Where a robot's cable harness leaves the turret, a bulkhead connector has to be mounted over a Ø48 hole in a flat cast wall. Measured from the hole's centre, the wall offers two M6 threads 122 mm to the rear and 20 mm above and below; the connector needs two M5 fixings 56 mm to the rear and 22 mm above and below, and its flange reaches from 21 mm in front to 64 mm behind and 32 mm up and down, with a taller body that may overhang. The conduit tugs forward with up to 200 N, 23 mm out from the connector's mounting face, and the yearly need is 400.

The wall's threads and the connector's fixings don't match, so a flat adapter joins them. I laser-cut it from S235, tap it and powder-coat it black.

Thickness comes from the M5 threads: 6 mm gives 7.5 turns, enough to hold a screw without nuts, which nobody could reach behind a plate that lies on the wall. The tug acts 6 + 23 = 29 mm off the wall and makes only 200 × 0.029 = 5.8 N·m, which the plate takes by leaning on the iron.

The outline is 166 × 70 mm, from 28 mm in front of the hole to 138 mm behind. That covers the connector's flange with 3 mm to spare above and below, and leaves 16 mm behind the M6 holes. The Ø48 hole repeats the one in the wall, so the cables meet no step.

The model, in build123d:

```python
"""Horn plate."""

import math
from collections import namedtuple
from build123d import *

STOCK = 3
PITCH = {3: 0.5, 4: 0.7, 5: 0.8, 6: 1, 8: 1.25, 10: 1.5, 12: 1.75, 14: 2, 16: 2}
CLEARANCE = {3: 3.4, 4: 4.5, 5: 5.5, 6: 6.6, 8: 9, 10: 11, 12: 13.5, 14: 15.5, 16: 17.5}
TAP_DRILL = {3: 2.5, 4: 3.3, 5: 4.2, 6: 5, 8: 6.8, 10: 8.5, 12: 10.2, 14: 12, 16: 14}
UP = (0, 0, 1)
NEAR = (0, -1, 0)
Seat = namedtuple("Seat", "at out d depth cored lead", defaults=(0, 1))           # a bore, its diameter before this cut, and its lead-in
Groove = namedtuple("Groove", "at out d width")
Holes = namedtuple("Holes", "spots out d depth thread length pitch", defaults=(0, 0, 0))


def face_at(at, out):
    """The plane of a face. Its X is the piece's, or the piece's Y where the face looks along X."""
    across = Vector(0, 1, 0) if abs(out[0]) > 0.5 else Vector(1, 0, 0)
    out = Vector(out).normalized()
    return Plane(at, (across - out * across.dot(out)).normalized(), out)


def tapped(spots, out, size, length, pitch=0):
    pitch = pitch or PITCH[size]
    return Holes(spots, out, TAP_DRILL[size] if pitch == PITCH.get(size) else size - pitch, length + math.ceil(2 * pitch), size, length, pitch)


def outline(points, plane=Plane.XY):
    """A face with corners (x, y), or (x, y, radius) where they are round."""
    ends = []
    for before, here, after in zip([points[-1], *points[:-1]], points, [*points[1:], points[0]]):
        corner = Vector(here[:2])
        if len(here) < 3 or not here[2]:
            ends.append([corner])
            continue
        a, b = (Vector(before[:2]) - corner).normalized(), (Vector(after[:2]) - corner).normalized()
        half = math.acos(a.dot(b)) / 2
        run = here[2] / math.tan(half)
        ends.append([corner + a * run, corner + (a + b).normalized() * (here[2] / math.sin(half) - here[2]), corner + b * run])
    edges = []
    for here, after in zip(ends, [*ends[1:], ends[0]]):
        if len(here) == 3:
            edges.append(Edge.make_three_point_arc(*here))
        if (after[0] - here[-1]).length > 1e-6:
            edges.append(Edge.make_line(here[-1], after[0]))
    face = Face(Wire(edges))
    return plane * (face if face.normal_at().Z > 0 else -face)


def oblong(x0, y0, x1, y1, radius=0, plane=Plane.XY):
    return outline([(x0, y0, radius), (x1, y0, radius), (x1, y1, radius), (x0, y1, radius)], plane)


def spun(profile, place=Location()):
    """A solid of revolution about Z, from corners (radius, z) or (radius, z, fillet)."""
    return place * Solid.revolve(outline(profile, Plane.XZ), 360, Axis.Z)


def cutters(feature):
    """What a machined feature takes away."""
    if isinstance(feature, Holes):
        r, major = feature.d / 2, feature.thread / 2
        mouth = [(major, STOCK), (major, -feature.length), (r, -feature.length)] if major else [(r, STOCK)]
        profile = [(0, STOCK), *mouth, (r, -feature.depth), (0, -feature.depth - 0.6 * r)]
        return [spun(profile, face_at(spot, feature.out).location) for spot in feature.spots]
    plane = face_at(feature.at, feature.out)
    if isinstance(feature, Groove):
        return [Solid.make_cylinder(feature.d / 2, feature.width, plane.offset(-feature.width / 2))]
    if isinstance(feature, Seat):
        r, lead = feature.d / 2, feature.lead
        mouth = [(r + lead, STOCK + 0.5), (r + lead, 0), (r, -lead)] if lead else [(r, STOCK + 0.5)]
        return [spun([(0, mouth[0][1]), *mouth, (r, -feature.depth), (0, -feature.depth)], plane.location)]
    if isinstance(feature.size, tuple):
        length, width = feature.size
        return [Solid.extrude(oblong(-length / 2, -width / 2, length / 2, width / 2, 10, plane), plane.z_dir * 3 * STOCK)]
    return [spun([(feature.inner / 2, 0), (feature.size / 2, 0), (feature.size / 2, 3 * STOCK), (feature.inner / 2, 3 * STOCK)], plane.location)]


def machine(*features):
    """Cuts faces, seats and holes from the piece that is being built."""
    for feature in features:
        add(cutters(feature), mode=Mode.SUBTRACT)


QUARTERS = [(1, 1), (-1, 1), (-1, -1), (1, -1)]
HORN_W = (252, 275)
BULKHEAD_AT, HORN_PLATE_SCREW_X = (52, -HORN_W[1], 421), 174
HORN_PLATE_HOLES = tapped([(HORN_PLATE_SCREW_X, -HORN_W[1], BULKHEAD_AT[2] + dz) for dz in (-20, 20)], NEAR, 6, 14)
Sheet = namedtuple("Sheet", "corners thick holes windows taps", defaults=((), (), ()))


def frame_of(size, radius, at=(0, 0)):
    return [(at[0] + i * size[0] / 2, at[1] + j * size[1] / 2, radius) for i, j in QUARTERS]


def taps(spots, thick, m):
    return Holes([(x, y, thick) for x, y, *_ in spots], UP, TAP_DRILL[m], thick + 4 * PITCH[m], m, thick + 2 * PITCH[m], PITCH[m])


BULKHEAD_SCREWS = [(56, 22), (56, -22)]
HORN_PLATE = Sheet(frame_of((166, 70), 5, (55, 0)), 6, [(0, 0, 48), *[(x - BULKHEAD_AT[0], z - BULKHEAD_AT[2], CLEARANCE[6]) for x, _, z in HORN_PLATE_HOLES.spots]], (), [taps(BULKHEAD_SCREWS, 6, 5)])


def blank(sheet):
    """The flat as the laser or the die cuts it."""
    with BuildSketch() as flat:
        add(outline(sheet.corners))
        for x, y, d in sheet.holes:
            with Locations((x, y)):
                Circle(d / 2, mode=Mode.SUBTRACT)
        for window in sheet.windows:
            add(outline(window), mode=Mode.SUBTRACT)
    return flat.face()


sheet = HORN_PLATE

with BuildPart() as piece:
    extrude(blank(sheet), sheet.thick, dir=UP)
    machine(*sheet.taps)

result = piece.part
```
